- Rotating top of a drone's outrunner motor: it links magnet ring, shaft and propeller. 900 a year.
- Datum: the motor's mounting face, z up along its axis, mm.
- Magnet ring: steel, 86 outside and 83.4 inside, from z 4 to 19. The magnets in it reach up to z 16.5.
- Shaft: 10.03 diameter from z 21 to 28. A 12 mm head on it bears on the top at z 28.
- Below: a bearing's shim ends at z 21, the fixed base's hub, 43 across, ends at z 20, and the windings end at z 19.
- Propeller: flat hub on z 28, held by four M3 screws on a 23 circle that reach 5 below that face.
- Peak 2.6 N m and 67 N of lift at 3,200 rpm.
- The air gap is only 0.5, so ring and shaft must run true.
- The windings need cooling air; rain is normal.

The 0.5 mm air gap governs this part. Ring and shaft must share an axis, so the ring's spigot and the shaft's bore are turned in one chucking. I choose 6061-T6, which is light at the rim and cuts well, and anodise it against rain.

The spigot is 83.36 mm across and enters the ring by 2 mm, with 0.04 mm left for glue. The bore is 10 mm and 7 mm long; the 0.03 mm of interference holds the shaft true and makes it turn with the bell, and the shaft's head takes the lift. The torque goes straight from the ring through the bell to the propeller's screws.

Round the bore stands a 32 mm hub, thick enough for four M3 threads through its full 7 mm. From there the crown thins to 2 mm at the rim, with its underside at z 21, clear of the base by 1 mm and of the windings by 2 mm.

Six curved slots, 14 mm wide, open the crown over the windings. What remains between them are six short spokes.

The model, in build123d:

```python
"""Motor bell."""

import math
from build123d import *

MOTOR_D = 86
SHAFT_D = 10
RING_Z, YOKE_BORE = (4, 19), 83.4
BELL_Z = (21, 28)
BELL_HUB_D = 32
BELL_SKIRT = 80
BELL_VENTS = (29, 14, 18, 6)
PROP_PCD = 23
SLIP = 0.04


def rod(d, start, end):
    way = Vector(end) - Vector(start)
    return Solid.make_cylinder(d / 2, way.length, Plane(start, z_dir=way))


def post(d, x, y, z0, z1):
    return rod(d, (x, y, z0), (x, y, z1))


def polar(d, count, start=0):
    return [(d / 2 * math.cos(a), d / 2 * math.sin(a)) for a in (math.radians(start + 360 * k / count) for k in range(count))]


def half_section(points):
    """The sketch of a turned piece from (diameter, z) pairs."""
    return Face(Wire.make_polygon([(d / 2, 0, z) for d, z in points]))


def vents(radius, width, spread, count, start=0):
    with BuildSketch() as slots:
        for k in range(count):
            SlotArc(Edge.make_circle(radius, start_angle=start + 360 * k / count - spread / 2, end_angle=start + 360 * k / count + spread / 2), width)
    return slots.sketch


BELL_OUTSIDE = [(BELL_HUB_D - 1, BELL_Z[1]), (BELL_HUB_D, BELL_Z[1] - 0.5), (BELL_HUB_D + 6, 24), (MOTOR_D - 4, 23), (MOTOR_D, 21), (MOTOR_D, RING_Z[1])]
BELL_SPIGOT = [(YOKE_BORE - SLIP, RING_Z[1]), (YOKE_BORE - SLIP, RING_Z[1] - 1.7), (YOKE_BORE - SLIP - 0.6, RING_Z[1] - 2)]

with BuildPart() as bell:
    revolve(half_section([(SHAFT_D, BELL_Z[1] - 0.4), (SHAFT_D + 0.8, BELL_Z[1]), *BELL_OUTSIDE, *BELL_SPIGOT, (BELL_SKIRT, RING_Z[1] - 2), (BELL_SKIRT, BELL_Z[0]), (SHAFT_D, BELL_Z[0])]), Axis.Z)
    extrude(vents(*BELL_VENTS), amount=BELL_Z[1], mode=Mode.SUBTRACT)
    add([post(3, *at, *BELL_Z) for at in polar(PROP_PCD, 4, 45)], mode=Mode.SUBTRACT)

result = bell.part
```
